The right half of an aircraft's rear spar is a 1.5 mm web whose folded flanges are interrupted, and this part carries the bending past those gaps and round the web's kink. With x from the centreline, y from the nose and z from the chord plane, the web's front face runs at y 2450 to x 987, then turns aft by 30.5°; ribs meet it at x 650, 980 and 1200, M5 bolts pass at x 627 and 957 (z −23, 3 and 29), four M6 screws of the wing fitting pass 61 and 187 mm inboard of the wing seam (x 1480), measured along the web's front face, at z 1 and 25, and a 28 mm fold on the web's upper edge juts forward as far as x 638. Flight puts about 850 N m on the spar at x 1180, where the skins are 82 mm apart, and landing 1,300 N m at x 670, where they are 164 mm apart; three are needed a year.

Bending is carried by material near the skins, so the part is two unbroken chords joined by posts at the ribs, with a solid pad for the wing fitting. Three windows take out the rest.

It is laser-cut from 2.5 mm 6061-T6 and folded once, by 30.5°, so no joint falls at the kink. The inner radius is 7.5 mm, three thicknesses, because this temper cracks on tighter bends.

Each chord is about 20 mm deep and works with the 1.5 mm web behind it, to which it is bonded with epoxy, 81 mm² in all. At x 1180 the chords' middles are 60 mm apart: 850 N m / 0.06 m / 81 mm² = 175 MPa on average. Their outer edges, 40 mm from the middle of the spar, see more: the second moment of area is 2 × 81 × (30² + 20² / 12) = 151,000 mm⁴, and 850,000 N mm × 40 / 151,000 = 225 MPa, against a yield of at least 240. That holds, with only 6% to spare. Landing gives less, as the section is deeper there. The inner end is cut down at the top to pass under the spar's fold.

The model, in build123d:

```python
"""Right rear doubler. Here z runs up from the floor; the brief's chord plane lies at z 735."""

import math
from bisect import bisect
from build123d import *

CHORD_Z = 735  # the body's chord plane above the floor
ROOT_X, TIP_X = 1480, 3360  # wing root seam, winglet seam
KINK_X = 1144  # 0.32 of the half span
BODY_FRONT = [(0, 0), (55, 19), (115, 78), (190, 190), (335, 450), (573, 900), (845, 1400), (KINK_X, 1795), (ROOT_X, 2100)]  # x, leading edge
BODY_BACK = [(0, 3260), (300, 3240), (560, 3130), (770, 2970), (900, 2885), (1030, 2850), (1200, 2885), (ROOT_X, 3030)]  # x, trailing edge
BODY_TOP = [(0, 288), (150, 272), (380, 218), (700, 135), (950, 92), (1200, 75), (ROOT_X, 68)]  # x, crown above the chord
BODY_BELLY = [(0, 225), (380, 190), (700, 118), (950, 74), (1200, 58), (ROOT_X, 52)]  # x, belly below the chord
WING_TIP = (3455, 4015, 39, 29)  # leading edge, trailing edge, crown, belly
DIHEDRAL_RISE = 74  # of the leading edge, root to tip
ROOT_WASHOUT, TIP_WASHOUT = 16, 44  # trailing edge above leading edge
HUMP_FOOT = 620  # half width at which the hump has run out
HUMP = [(1620, 0, 300, 2.0), (2000, 58, 300, 2.3), (2410, 200, 335, 2.7), (2700, 370, 375, 3.3), (2950, 462, 378, 3.5), (3120, 455, 345, 3.5), (3290, 345, 270, 3.2)]  # y, height, half width, fullness
INLET_FROM, INLET_TO = (330, 2400), (205, 2660)  # the recess in each flank
INLET_HALF, INLET_DEPTH, INLET_LIP = 105, 75, 70
BODY_SKIN = 0.5
WING_SKIN = 0.4
RIM_SHEET = 1.0
BOND = 0.12  # epoxy line
BODY_EDGE, WING_EDGE = BODY_SKIN + BOND / 2, WING_SKIN + BOND / 2  # half a trailing edge: the skins meet there, behind a bead of thickened epoxy
RIM_DEPTH = BODY_SKIN + 0.07
PLY = 6
THICK_PLY = 9
UNDER_BODY = BODY_SKIN + BOND
UNDER_RIM = RIM_DEPTH + RIM_SHEET + BOND
SPAR_CHORDS = (0.33, 0.67)
BODY_SPAR_R = 4.5
FLANGE = 24
K_FACTOR = 0.43
SPAR_STEP = 12  # the backs of the clevises stand so far outside the wing's spar webs
DOUBLER_T, DOUBLER_R, DOUBLER_XS, DOUBLER_CHORD = 2.5, 7.5, (606, 1460), 22
DOUBLER_WINDOWS = (((668, 962), (996, 1183), (1215, 1296)), ((672, 935), (1030, 1183), (1215, 1296)))
LINING = DOUBLER_T + BOND
FRONT_SPAR_Y, REAR_SPAR_Y = 1637, 2450  # their straight middles
SPAR_CAPS = (((-305, 305), (364, 638)), ((-330, 330), (350, 638)))
CAP = 28
CAP_DEPTH = 8
CLEAT_GAUGE, CLEAT_BOLTS = 18, (-26, 0, 26)  # three M5 in each leg: from the heel, along it
RELIEF = 3
WALL_X = 340
GEAR_XS = (650, 980)
CLEATS = {  # x of the face that it lies on, its height, the way that face looks
    "Inner gear rib": (GEAR_XS[0] - THICK_PLY / 2, 3, -1), "Outer gear rib": (GEAR_XS[1] - THICK_PLY / 2, 3, -1), "wall": (WALL_X + PLY / 2, 45, 1),
}
CLEVIS_SCREWS = [(x, y) for x in (-178, -52) for y in (-12, 12)]


def spline(rows, first=None, last=None, column=1):
    """A smooth function through (x, value) rows, with the given end slopes."""
    xs, ys = [r[0] for r in rows], [r[column] for r in rows]
    steps = [b - a for a, b in zip(xs, xs[1:])]
    rates = [(b - a) / h for a, b, h in zip(ys, ys[1:], steps)]
    slopes = [rates[0] if first is None else first, *rates[1:], rates[-1] if last is None else last]
    for _ in range(40):
        for k in range(1, len(xs) - 1):
            slopes[k] = (steps[k] * (3 * rates[k - 1] - slopes[k - 1]) + steps[k - 1] * (3 * rates[k] - slopes[k + 1])) / (2 * (steps[k - 1] + steps[k]))

    def value(x):
        k = min(max(bisect(xs, x) - 1, 0), len(steps) - 1)
        t = min(max((x - xs[k]) / steps[k], 0), 1)
        inside = (1 + 2 * t) * (1 - t) ** 2 * ys[k] + t * t * (3 - 2 * t) * ys[k + 1] + t * (1 - t) * steps[k] * ((1 - t) * slopes[k] - t * slopes[k + 1])
        return inside + min(x - xs[0], 0) * slopes[0] + max(x - xs[-1], 0) * slopes[-1]

    return value


def mix(a, b, t):
    return a + (b - a) * t


def ease(t):
    t = min(max(t, 0), 1)
    return t**3 * (10 - 15 * t + 6 * t * t)


def spaced(a, b, count):
    return [mix(a, b, k / (count - 1)) for k in range(count)]


def aerofoil(u, crown, belly, edge=WING_EDGE):
    """Height over the chord at u * u of it: NACA thickness on a reflexed camber line."""
    s = u * u
    thick = 2.969 * abs(u) - 1.26 * s - 3.516 * s**2 + 2.843 * s**3 - 1.036 * s**4
    camber = 7.8 * s * (1 - s) * (0.85 - s)
    return math.copysign(1, u) * (thick * (crown + belly) / 2 + edge * s * s) + camber * (crown - belly) / 2


WING_ROOT = (BODY_FRONT[-1][1], BODY_BACK[-1][1], BODY_TOP[-1][1], BODY_BELLY[-1][1])
WING_SPAN = TIP_X - ROOT_X
WING_RATES = [(b - a) / WING_SPAN for a, b in zip(WING_ROOT, WING_TIP)]
BODY_LINES = [spline(rows, 0, rate) for rows, rate in zip((BODY_FRONT, BODY_BACK, BODY_TOP, BODY_BELLY), WING_RATES)]
HUMP_LINES = [spline(HUMP, 0, column=k) for k in (1, 2, 3)]


def body(x, u):
    front, back, crown, belly = (line(abs(x)) for line in BODY_LINES)
    return x, mix(front, back, u * u), CHORD_Z + ROOT_WASHOUT * ease((abs(x) - 700) / 900) / ease((ROOT_X - 700) / 900) * u * u + aerofoil(u, crown, belly, BODY_EDGE)


def humped(x, u):
    """The body with the engine hump and its two inlet recesses."""
    x, y, z = body(x, u)
    if u <= 0 or y <= HUMP[0][0] or abs(x) >= HUMP_FOOT:
        return x, y, z
    height, half, fullness = (line(y) for line in HUMP_LINES)
    run = (y - INLET_FROM[1]) / (INLET_TO[1] - INLET_FROM[1])
    across = (abs(x) - mix(INLET_FROM[0], INLET_TO[0], min(run, 1.2))) / INLET_HALF
    recess = INLET_DEPTH * ease(run) * ease(1 - (y - INLET_TO[1]) / INLET_LIP) * max(1 - across**2, 0) ** 3
    return x, y, z + height * math.exp(-((abs(x) / half) ** fullness)) * (1 - (x / HUMP_FOOT) ** 8) ** 3 - recess


def wing(x, u):
    t = (x - ROOT_X) / WING_SPAN
    front, back, crown, belly = (mix(a, b, t) for a, b in zip(WING_ROOT, WING_TIP))
    return x, mix(front, back, u * u), CHORD_Z + DIHEDRAL_RISE * t + mix(ROOT_WASHOUT, TIP_WASHOUT, t) * u * u + aerofoil(u, crown, belly)


def outward(surface, at, u):
    span = Vector(surface(at + 0.01, u)) - Vector(surface(at - 0.01, u))
    return span.cross(Vector(surface(at, u + 1e-7)) - Vector(surface(at, u - 1e-7))).normalized()


def u_at(surface, at, y):
    front, back = surface(at, 0)[1], surface(at, 1)[1]
    return math.sqrt(max(y - front, 0) / (back - front))


def skin_z(x, y, side, depth=0.0, surface=humped):
    """Height of the upper (1) or lower (-1) surface of body or wing, so deep inside."""
    u = side * u_at(surface, x, y)
    return surface(x, u)[2] - depth / outward(surface, x, u).Z


def middle(surface, at, chord):
    """Half way between the two skins at that share of the chord."""
    return (Vector(surface(at, math.sqrt(chord))) + Vector(surface(at, -math.sqrt(chord)))) / 2


Y = Vector(0, 1, 0)
Z = Vector(0, 0, 1)


def upright(origin, normal):
    """A plane that stands upright: y up, z along the normal."""
    return Plane(origin, Z.cross(normal), normal)


SPAR_ROOTS = [middle(wing, ROOT_X, chord) for chord in SPAR_CHORDS]
SPAR_SLOPES = [(middle(wing, TIP_X, chord) - root).Y / WING_SPAN for chord, root in zip(SPAR_CHORDS, SPAR_ROOTS)]
SPAR_WAYS = [Vector(1, slope, 0).normalized() for slope in SPAR_SLOPES]
HANDS = (-1, 1)  # the x of the front spar's plane runs inboard, that of the rear spar's outboard
SPARS = [upright(root, way.cross(Z) * hand) for root, way, hand in zip(SPAR_ROOTS, SPAR_WAYS, HANDS)]
BODY_SPARS = [upright(spar.origin - spar.z_dir * (SPAR_STEP + LINING), -spar.z_dir) for spar in SPARS]
SPAR_MIDDLES = [upright((0, y, CHORD_Z), Y * hand) for y, hand in zip((FRONT_SPAR_Y, REAR_SPAR_Y), HANDS)]
SPAR_KINKS = [spar.origin.X - (spar.origin.Y - mid.origin.Y) / slope for spar, mid, slope in zip(BODY_SPARS, SPAR_MIDDLES, SPAR_SLOPES)]


def on_spar(k, along, up=0, inward=0):
    return SPAR_ROOTS[k] + SPAR_WAYS[k] * along + Z * up + SPARS[k].z_dir * inward


def mirrored(v, side):
    return Vector(side * v.X, v.Y, v.Z)


def cleat_holes(name):
    """Where a cleat's bolts pass the rear spar: x, z and diameter."""
    x, z, out = CLEATS[name]
    return [(x + out * (BOND + CLEAT_GAUGE), z + up, 5.5) for up in CLEAT_BOLTS]


def shape(corners, radius, grow=0):
    with BuildSketch() as sketch:
        Polygon(*corners, align=None)
        if radius:
            fillet(sketch.vertices(), radius)
        if grow:
            offset(amount=grow)
    return sketch.sketch


def oblong(x0, x1, y0, y1, radius=0, grow=0):
    return shape([(x0, y0), (x1, y0), (x1, y1), (x0, y1)], radius, grow)


def disc(d):
    return Face(Wire.make_circle(d / 2))


def prism(face, plane=Plane.XY, low=0, high=2000):
    return Solid.extrude(plane.offset(low) * face.face(), plane.z_dir * (high - low))


def flat_in(plane, point):
    local = plane.to_local_coords(point)
    return Vector(local.X, local.Y)


def bounded(*curves):
    """The face inside runs of points: a spline through each, and a line from each to the next."""
    edges = [Edge.make_spline(run) for run in curves if len(run) > 1]
    edges += [Edge.make_line(a[-1], b[0]) for a, b in zip(curves, curves[1:] + curves[:1])]
    face = Face(Wire(edges))
    return face if face.normal_at().Z > 0 else -face


def skin_line(plane, x0, x1, zs, face, depth, surface=body):
    """Points along an upright plate's edge, clear of the skin at both of its faces zs."""
    points = []
    for x in spaced(x0, x1, int(abs(x1 - x0) / 25) + 4):
        spots = [plane.from_local_coords((x, 0, z)) for z in zs]
        height = face * min(face * skin_z(abs(p.X), p.Y, face, depth, surface) for p in spots)
        points.append(plane.from_local_coords((x, height - plane.origin.Z)))
    return points


def cutout(plane, x0, x1, margin, radius, levels=(None, None)):
    """A window in an upright plate that leaves a margin under each skin, or ends at the given levels."""
    corners = []
    for face, ends, level in zip((-1, 1), ((x0, x1), (x1, x0)), levels):
        run = [flat_in(plane, p) for p in skin_line(plane, *ends, (0,), face, margin)]
        sag = max(face * (mix(run[0].Y, run[-1].Y, k / (len(run) - 1)) - p.Y) for k, p in enumerate(run))
        corners += [(p.X, p.Y - face * sag if level is None else level) for p in (run[0], run[-1])]
    return shape(corners, radius)


class Folded:
    """A folded sheet: flat panels, each with its plane as folded and its place in the blank, and the bends between them."""

    def __init__(self, plane, thick, radius, k=K_FACTOR):
        self.thick, self.radius, self.k, self.bends = thick, radius, k, []
        self.panels = [{"plane": plane, "flat": Location()}]

    def fold(self, parent, a, b, angle):
        """A new panel, left of the line from a to b at which its bend begins."""
        a, b = flat_in(parent["plane"], a), flat_in(parent["plane"], b)
        edge = Location(a, (0, 0, math.degrees(math.atan2((b - a).Y, (b - a).X))))
        allowance = math.radians(abs(angle)) * (self.radius + self.k * self.thick)
        pivot = Pos(0, 0, self.thick + self.radius if angle > 0 else -self.radius)
        start = parent["plane"].location * edge
        self.bends.append({"start": start, "pivot": start * pivot, "flat": parent["flat"] * edge, "long": (b - a).length, "allowance": allowance, "angle": angle})
        self.panels.append({"plane": Plane(start * pivot * Rot(angle, 0, 0) * pivot.inverse()), "flat": parent["flat"] * edge * Pos(0, allowance)})
        return self.panels[-1]

    def flange(self, parent, web, x0, x1, face, surface, depth):
        """Folds a flange that lies under a skin; gives the ends of its bend's first line."""

        def height(x, z):
            p = web.from_local_coords((x, 0, z))
            return face * (skin_z(abs(p.X), p.Y, face, depth, surface) - p.Z)

        near = self.radius + self.thick
        rise = sum(height(x1, z) - height(x0, z) for z in (near, FLANGE)) / (2 * (x1 - x0))
        lean = sum(height(x, FLANGE) - height(x, near) for x in (x0, x1)) / (2 * (FLANGE - near))
        level = min(height(x, z) - rise * x - lean * z for x in spaced(x0, x1, 7) for z in spaced(near / 2, FLANGE, 4))
        angle = round(90 - math.degrees(math.atan(lean / math.hypot(1, rise))), 1)
        back = near * math.tan(math.radians(angle / 2))
        ends = [web.from_local_coords((x, face * (level + rise * x - back * math.hypot(1, rise)))) for x in (x0, x1)][::face]
        self.fold(parent, *ends, angle)["face"] = oblong(0, (ends[1] - ends[0]).length, 0, FLANGE - back)
        return ends

    def cap(self, parent, web, x0, x1):
        """Folds the upper edge square into the box, clear of the hatches; gives the ends of its bend's first line."""

        def height(x):
            spots = [web.from_local_coords((x, 0, z)) for z in (0, -CAP)]
            return min(skin_z(abs(p.X), p.Y, 1, CAP_DEPTH, body) - p.Z for p in spots) - self.radius - self.thick

        ends = [web.from_local_coords((x, height(x))) for x in (x0, x1)]
        self.fold(parent, *ends, -90)["face"] = oblong(0, (ends[1] - ends[0]).length, 0, CAP - self.radius)
        return ends

    def part(self):
        solids = [prism(p["face"], p["plane"], 0, self.thick) for p in self.panels]
        for bend in self.bends:
            edge = bend["start"] * Plane.XZ.location * oblong(0, bend["long"], 0, self.thick).face()
            pivot = Plane(bend["pivot"])
            solids.append(Solid.revolve(edge, abs(bend["angle"]), Axis(pivot.origin, pivot.x_dir * math.copysign(1, bend["angle"]))))
        with BuildPart() as part:
            add(solids)
        return part.part


def pierced(face, plane, spots):
    """A panel's outline less its holes, which are given by a point and a diameter."""
    return face - [Pos(flat_in(plane, point)) * disc(d) for point, d in spots] if spots else face


def upright_on(plane, side):
    return upright(mirrored(plane.origin, side), mirrored(plane.z_dir, side))


def spar_x(spar, x):
    """Where a spar's plane crosses that x, along the plane."""
    return (x - spar.origin.X) / spar.x_dir.X


def clevis_holes(k, side):
    return [(mirrored(on_spar(k, *spot), side), 6.6) for spot in CLEVIS_SCREWS]


def doubler_face(k, web, side, x0, x1, spots):
    """A length of doubler in its own plane: two chords with posts at the ribs and a pad for the clevis. Its first post passes under the spar's cap."""

    def span(*xs):
        return sorted(spar_x(web, side * x) for x in xs)

    (a, b), zs = span(x0, x1), (0, DOUBLER_T)
    face = bounded(*([flat_in(web, p) for p in run] for run in (skin_line(web, a, b, zs, -1, UNDER_BODY), skin_line(web, b, a, zs, 1, UNDER_RIM))))
    openings = [cutout(web, *span(*xs), DOUBLER_CHORD, 10) for xs in DOUBLER_WINDOWS[k] if x0 < xs[0] < x1]
    if x0 == DOUBLER_XS[0]:
        end = SPAR_CAPS[k][-1][1] + 2 * RELIEF
        level = flat_in(web, skin_line(web, *span(end, end), zs, 1, CAP_DEPTH + 2 * BODY_SPAR_R + 4)[0]).Y
        openings.append(oblong(*span(x0 - 20, end), level, level + 100, 6))
    return pierced(face - openings, web, spots)


def rear_doubler(side):
    """Folded round the kink."""
    centre, arm_web = SPAR_MIDDLES[1].offset(-LINING), upright_on(BODY_SPARS[1].offset(-LINING), side)
    sheet, sweep = Folded(centre, DOUBLER_T, DOUBLER_R), math.atan(SPAR_SLOPES[1])
    kink, back = SPAR_KINKS[1] + LINING * math.tan(sweep / 2), (DOUBLER_R + DOUBLER_T) * math.tan(sweep / 2)
    bolts = [(Vector(side * x, REAR_SPAR_Y, CHORD_Z + z), d) for name in CLEATS if name != "wall" for x, z, d in cleat_holes(name)]
    sheet.panels[0]["face"] = doubler_face(1, centre, side, DOUBLER_XS[0], kink - back, bolts)
    ends = [Vector(side * (kink - back), centre.origin.Y, skin_z(kink + 5, centre.origin.Y, face, UNDER_RIM + 1, body)) for face in (1, -1)]
    arm = sheet.fold(sheet.panels[0], *ends[::-side], math.degrees(sweep))
    arm["face"] = arm["plane"].location.inverse() * arm_web.location * doubler_face(1, arm_web, side, kink + back * math.cos(sweep), DOUBLER_XS[1], clevis_holes(1, side))
    return sheet


def spots(place, points, z=0):
    return [place * Pos(x, y, z) for x, y in points]


side = 1

result = rear_doubler(side).part()
```
